We need an end stop for the carriage of a small linear stage, 400 a year. It lives in an aluminium end plate, in a 4 mm hole 11 mm deep.

The carriage arrives square to the plate with a flat steel face, holed 3.2 mm on the stop's centre, and should first touch when that face is 4 mm from the plate. Screw heads on the carriage stand 1.65 mm proud of its face, so metal meets metal after 2.35 mm of squeeze. A bearing bore comes within 4.5 mm of the hole's centre, and nothing may hang over it.

The motor can lean on the stop with 694 N for as long as it likes, and with 2,082 N for a moment. Full-speed crashes are prevented by switches. Expect grease, dust and 10 to 40 °C. It must go in by a light tap, and stay in with no loose parts.

The stop must give, but by less than 2.35 mm, in a very small space. That calls for a hard elastomer: urethane of 95 Shore A, which also stands grease.

The head is 7.5 mm across, which with the hole 4.5 mm from the bearing bore leaves 0.75 mm at rest, and 4 mm high to set the point of first touch. At 694 N its full section sees 694 / 44 = 16 MPa, and the tip more. I expect about 1.1 mm of squeeze there and 1.8 at the peak; both are to be tested. The front edge is rounded by 1 mm.

Under load that is too little to keep the head clear of the bore. Urethane keeps its volume, so at the peak the head's 172 mm³, squeezed to 2.2 mm high, spread to 172 / 2.2 = 78 mm², or 10 mm across: 0.5 mm over the bore's edge, and up to about 1.1 mm where the side bulges most. So I ask the end plate's designer to move the stop's hole 1.5 mm straight away from the bore, to 6 mm from its edge; the hole in the carriage's face can stay where it is. That leaves 6 - 3.75 = 2.25 mm at rest and about 1.5 - 1.1 = 0.4 mm at the peak, to be checked in the same test as the squeeze. The stop's own shape suits the moved hole as it is; the model below shows the stop alone, without the plate or its hole.

A stem 4.3 mm across and 7 long holds it by its own press in the 4 mm hole, with a 0.5 mm chamfer to start it. Head and stem are one moulding, parted at the shoulder. The gate is on the stem's tip, where its mark is out of sight and off the working face.

The model, in CadQuery:

```python
"""Bumper."""

import cadquery as cq

EDGE = 0.5
BUMPER_D, BUMPER_L, BUMPER_R = 7.5, 4, 1
STEM_D = 4.3
STEM_L = 7

bumper = (
    cq.Workplane("XY")
    .circle(BUMPER_D / 2)
    .extrude(BUMPER_L)
    .faces(">Z")
    .edges()
    .fillet(BUMPER_R)
)
stem = (
    cq.Workplane("XY")
    .circle(STEM_D / 2)
    .extrude(-STEM_L)
    .faces("<Z")
    .edges()
    .chamfer(EDGE)
)

result = bumper.union(stem)
```
